The middle of a sealed camera pod is a ring that carries everything else; 12 a year. From the pod's centre, x right and y aft: the right trunnion's 56 mm flange seats at x 131 with a 24 mm pilot and four M4 screws on a 45 mm circle, the left one's 60 mm disc at x -124.5 with six M4 on a 42 mm circle; there a fixed 82 mm nose reaches in to x -131.5. The fork's inner faces are at x ±139, but a boss 110 mm across on the left one stands in to x -137. Bonded rubber bushes, 26 mm across and 11 long, sit above and below with their outer ends 129 from the centre, and hold a camera stage that needs 113 mm straight to each side near the middle, and 117 mm of radius at its corners. Shells of 135 mm radius close both ends at y ±84, each with twelve M3 screws on a 255 mm circle, leaning 20 degrees, and an O-ring on a skirt that enters the ring, 133.4 mm in radius, 2.4 thick and 4 long. Four fin packs, 37 mm wide, lie inside at 45 degrees to the axes. A motor magnet seats at y 30 on two M3 screws at x 121, z 14 and 28, and a fan at y 45 on two at x -121, z ±20. The camera's leads come in through the right trunnion. Loads: 330 N of air, 45 N m of tilt torque, 80 N of stage; rain outside.

Two sealed seams and a round outside make this a turned ring of 6061-T6; the inside is then milled from both ends. The outside swells from 135 mm radius at the seams to 136 in the middle, 3 mm clear of the fork's faces and at least 1 mm clear of its boss. The wall is 2.5 mm there, since a closed ring needs little more.

Metal stays only where something fastens. Twelve ribs, 7 mm wide, carry the M3 threads of both seams, and the fin packs fit between them. Four flat pads reach in to 116 mm from the centre, 3 mm clear of the stage: two 68 mm wide for the trunnions, two 34 mm wide for the bushes. The pad on the drive side is longer, to ±45 mm, because its recess is 84 mm across.

The seam faces slope 20 degrees to suit the screws. Each O-ring enters over a lead-in 1.2 mm long at 20 degrees with rounded edges, so it is not cut on the way in.

Both trunnions are bedded on anaerobic flange sealant when they are fitted. On dry seats rain can creep under the right flange to its open pilot, and under the left disc to six screw holes that pass right through the pad. Both seats stay bare metal, on which the sealant cures.

CAD program (CadQuery, mm):

```python
"""Pod band."""

import math
import cadquery as cq

BONDED_SEAL = 1
SKIN = 2.5
DRIVE_BEARING = (60, 75, 7)
DRIVE_X = 131.5
DRIVE_NOSE = 82
DRIVE_TRUNNION_X, DRIVE_TRUNNION_CIRCLE, DRIVE_PAD = 124.5, 42, 45
TRUNNION_X = 131
TRUNNION_FLANGE = 56
TRUNNION_CIRCLE = 45
TRUNNION_PILOT = 24
POD_R, SEAM_R, SEAM_Y, POD_BORE, RIB_R, PAD_R = 136, 135, 84, 133.5, 122, 116
SEAM_SCREWS = 12
SEAM_CIRCLE = 255
SEAM_LEAN = 20
SEAM_RING_T = 5
SKIRT = (2.4, 4)
SEAM_LEAD = (1.2, 20, 0.3)                  # the band's lead-in for the O-ring of each seam, to ISO 3601-2: long, degrees, radius of its edges
PIVOT_PIN = 17
ISOLATOR, ISOLATOR_PAD = (26, 11), 17       # the yaw pins sit in rubber: across, long; half width of its pad
YAW_SEAT = 112
COIL_SEAT = 103
COIL_OFFSET = 21
MAGNET_Y = 30
PITCH = {2.5: 0.45, 3: 0.5, 4: 0.7, 5: 0.8, 6: 1, 8: 1.25}
O, X, Y, Z = (0, 0, 0), (1, 0, 0), (0, 1, 0), (0, 0, 1)


def facing(spot, way):
    return cq.Location(cq.Plane(origin=spot, normal=way))


def circle(d, count, start=0):
    return [(d / 2 * math.cos(a), d / 2 * math.sin(a)) for a in (math.radians(start + 360 * k / count) for k in range(count))]


HALF_TURN = cq.Location(O, Y, 180)
TILT_SIDES = [cq.Location(cq.Plane.named("YZ")), HALF_TURN * cq.Location(cq.Plane.named("YZ"))]
SEAMS = [cq.Location((0, -SEAM_Y, 0), X, 90), cq.Location((0, SEAM_Y, 0), X, -90)]
YAW_MOTOR = cq.Location((COIL_SEAT, 0, COIL_OFFSET))
YAW_PINS = [facing((0, 0, s * (YAW_SEAT + PIVOT_PIN)), (0, 0, s)) for s in (1, -1)]
TRUNNION_SCREWS = [cq.Location((*p, TRUNNION_X + 5)) for p in circle(TRUNNION_CIRCLE, 4, 45)]
DRIVE_TRUNNION_SCREWS = [cq.Location((*p, DRIVE_X + 1)) for p in circle(DRIVE_TRUNNION_CIRCLE, 6, 30)]
SEAM_RISE = math.tan(math.radians(SEAM_LEAN))
SEAM_SEAT = SEAM_R - SKIN - 0.2
SEAM_SCREW_SET = [
    cq.Location(O, Z, 360 * k / SEAM_SCREWS)
    * cq.Location((SEAM_CIRCLE / 2, 0, (SEAM_SEAT - SEAM_CIRCLE / 2) * SEAM_RISE))
    * cq.Location(O, Y, SEAM_LEAN)
    * cq.Location((0, 0, SEAM_RING_T + BONDED_SEAL))
    for k in range(SEAM_SCREWS)
]
MAGNET_SCREWS = [facing((18, MAGNET_Y + 32, z), Y) for z in (-7, 7)]
FAN_SCREWS = [facing((-121, DRIVE_PAD + 10, z), Y) for z in (-20, 20)]


def bores(body, places, d, depth, lead=0):
    """Holes from each place down its z, with a lead-in chamfer."""
    hole = cq.Solid.makeCylinder(d / 2, depth, cq.Vector(0, 0, -depth))
    body = body.cut(cq.Compound.makeCompound([hole.moved(p) for p in places]))
    if lead:
        cone = cq.Solid.makeCone(d / 2, d / 2 + lead, lead, cq.Vector(0, 0, -lead))
        body = body.cut(cq.Compound.makeCompound([cone.moved(p) for p in places]))
    return body


def tapped(body, d, length, grip, places):
    """Threads for screws of one size. A place is the middle of the head's bearing face, z pointing out; grip reaches to the tapped piece."""
    mouths = [p * cq.Location((0, 0, 0.5 - grip)) for p in places]
    deep = math.ceil(length - grip + 1.5 * PITCH[d]) + 0.5
    body = bores(body, mouths, d, deep)
    return bores(body, mouths, round(d - PITCH[d], 2), deep + 2 * PITCH[d])


def band_room(y0, y1, pads):
    """The band's inside from y0 to y1: twelve screw ribs and, in the middle, the pads named."""
    plane = cq.Workplane("XZ", origin=(0, y0, 0))
    room = plane.circle(POD_BORE).extrude(y0 - y1)
    for k in range(SEAM_SCREWS):
        angle = k * 360 // SEAM_SCREWS
        if angle in pads:
            u0, u1, half = PAD_R, POD_R, pads[angle]
        else:
            u0, u1, half = RIB_R, POD_R + 5, 3.5
        rib = (
            cq.Workplane("XZ", origin=(0, y0, 0))
            .center((u0 + u1) / 2, 0)
            .rect(u1 - u0, 2 * half)
            .extrude(y0 - y1)
            .edges("|Y")
            .fillet(3)
        )
        room = room.cut(rib.rotate(O, Y, -angle))
    # what a cutter of that radius reaches of the pocket's outline
    outer = room.faces("<Y").val().outerWire()
    reachable = outer.offset2D(-8.3)[0].offset2D(8.3)[0]
    return cq.Workplane(obj=cq.Solid.extrudeLinear(reachable, [], cq.Vector(0, y1 - y0, 0)))


def band_blank():
    rise = (SEAM_SEAT - RIB_R) * SEAM_RISE
    return (
        cq.Workplane("XY")
        .moveTo(SEAM_R, -SEAM_Y)
        .threePointArc((POD_R, 0), (SEAM_R, SEAM_Y))
        .lineTo(SEAM_SEAT, SEAM_Y)
        .lineTo(RIB_R, SEAM_Y + rise)
        .lineTo(PAD_R - 1, SEAM_Y + rise)
        .lineTo(PAD_R - 1, -SEAM_Y - rise)
        .lineTo(RIB_R, -SEAM_Y - rise)
        .lineTo(SEAM_SEAT, -SEAM_Y)
        .close()
        .revolve(360, (0, 0, 0), (0, 1, 0))
    )


def seam_groove():
    """What the skirt and the lead-in take off the band's mouth, drawn as radius and height above the seam."""
    long, angle, r = SEAM_LEAD
    mouth = POD_BORE + long * math.tan(math.radians(angle))
    inner, floor = POD_BORE - SKIRT[0] - 0.3, -SKIRT[1] - 0.3
    groove = (
        cq.Sketch()
        .polygon([(inner, floor), (POD_BORE, floor), (POD_BORE, -long), (mouth, 0), (SEAM_R, 0),
                  (SEAM_R, SKIRT[1]), (inner, SKIRT[1]), (inner, floor)])
        .vertices(cq.selectors.BoxSelector((POD_BORE - 0.1, -long - 0.1, -1), (mouth + 0.1, 0.1, 1)))
        .fillet(r)
    )
    return cq.Workplane("XY", origin=(0, SEAM_Y, 0)).placeSketch(groove).revolve(360, (0, 0, 0), (0, 1, 0))


part = band_blank()
for tool in (
    band_room(DRIVE_PAD, DRIVE_PAD + SEAM_Y, {}),
    band_room(MAGNET_Y, DRIVE_PAD, {180: 34}),
    band_room(ISOLATOR_PAD, MAGNET_Y, {0: 34, 180: 34}),
    seam_groove(),
):
    part = part.cut(tool).cut(tool.mirror("XZ"))
part = part.cut(band_room(-ISOLATOR_PAD, ISOLATOR_PAD, {0: 34, 180: 34, 90: ISOLATOR_PAD, 270: ISOLATOR_PAD}))

# cable way from the right trunnion
cable_way = (
    cq.Workplane("XY")
    .box(RIB_R - 1 - (PAD_R - 12), 2 * MAGNET_Y, 17)
    .edges("|Y")
    .fillet(8.3)
    .translate(((PAD_R - 12 + RIB_R - 1) / 2, 0, 0))
)
part = part.cut(cable_way)

right, left = (place * cq.Location((0, 0, POD_R + 1)) for place in TILT_SIDES)
# the seats of both trunnions stay bare metal, for anaerobic flange sealant
part = bores(part, [right], TRUNNION_FLANGE, POD_R + 1 - TRUNNION_X)
part = bores(part, [TILT_SIDES[0] * cq.Location((0, 0, TRUNNION_X))], TRUNNION_PILOT, TRUNNION_X - PAD_R + 1, 0.5)
part = bores(part, [left], DRIVE_NOSE + 2, POD_R + 2.5 - DRIVE_X)
part = bores(part, [TILT_SIDES[1] * cq.Location((0, 0, DRIVE_X - 1.5))], DRIVE_BEARING[0], DRIVE_X - 1.5 - DRIVE_TRUNNION_X, 0.5)
part = bores(part, [pin * cq.Location((0, 0, 10)) for pin in YAW_PINS], ISOLATOR[0], 10 + ISOLATOR[1])
part = bores(part, YAW_PINS, ISOLATOR[0] - 4, PIVOT_PIN)

part = tapped(part, 4, 12, 5, [TILT_SIDES[0] * p for p in TRUNNION_SCREWS])
part = tapped(part, 4, 16, DRIVE_X + 1 - DRIVE_TRUNNION_X, [TILT_SIDES[1] * p for p in DRIVE_TRUNNION_SCREWS])
part = tapped(part, 3, 12, SEAM_RING_T + BONDED_SEAL, [seam * p for seam in SEAMS for p in SEAM_SCREW_SET])
part = tapped(part, 3, 40, 32, [YAW_MOTOR * p for p in MAGNET_SCREWS])
part = tapped(part, 3, 16, 10, FAN_SCREWS)

result = part
```
